- Ties together the rear ends of two steel cheeks that carry a 165 kg robot tool, and holds the rear lifting eye.
- Cheeks: inner faces 140.9 apart, rear ends 51 high, weldable steel.
- A top plate lies on the cheeks and overhangs their rear ends by 10.
- Lifting eye: M10, thread 17 long, collar 25 across, ring 45 across with its centre 23 out from the web. It may stop at any angle.
- Load: with the tool slung from this eye and one at its front, about 1 kN here.
- Painted, indoors. 100 a year.

The eye settles most of this piece. Its thread is 17 mm long, so I use 19.05 mm plate, which takes all of it; in a 10 mm web nearly half would hang out behind.

The web is a plain S355 rectangle, 140.9 × 38, laser-cut to fill the gap between the cheeks and weld to them and to the top plate. At 38 high it gives the 25 mm collar a full seat and stays inside the cheeks' 51 mm ends.

The thread sits 21 below the top edge. Where the plate's overhang ends, 10 mm out, the eye's ring reaches 18.4 mm from its own centre (√(22.5² − 13²)), so it clears the plate at any angle. But the slung tool pulls square to the thread, and an eye bolt mustn't be pulled across its ring: if the ring stops out of upright, shims under the collar, 0.75 mm at most (half the thread's pitch), bring it round. The M10 is tapped through after welding, so that heat and spatter can't spoil it.

The part in FreeCAD (millimetres):

```python
"""Rear web, lying on its front face: x runs across, y up to the top plate, z to the rear, where the eye screws in.

The origin is the middle of the front face.
"""

import FreeCAD as App
import Part
from FreeCAD import Vector

EYE_THREAD = 10
CHEEK_T, CHEEK_Y = 9.53, 80
TOP_T = 19.05
CHEEK_INSIDE = CHEEK_Y - CHEEK_T
WEB_H, WEB_EYE_DROP = 38, 21  # cross web between the cheeks' rear ends

web = Part.makeBox(2 * CHEEK_INSIDE, WEB_H, TOP_T, Vector(-CHEEK_INSIDE, -WEB_H / 2, 0))
eye_hole = Part.makeCylinder(EYE_THREAD / 2, TOP_T + 2, Vector(0, WEB_H / 2 - WEB_EYE_DROP, -1))

result = web.cut(eye_hole)
Part.show(result)
```
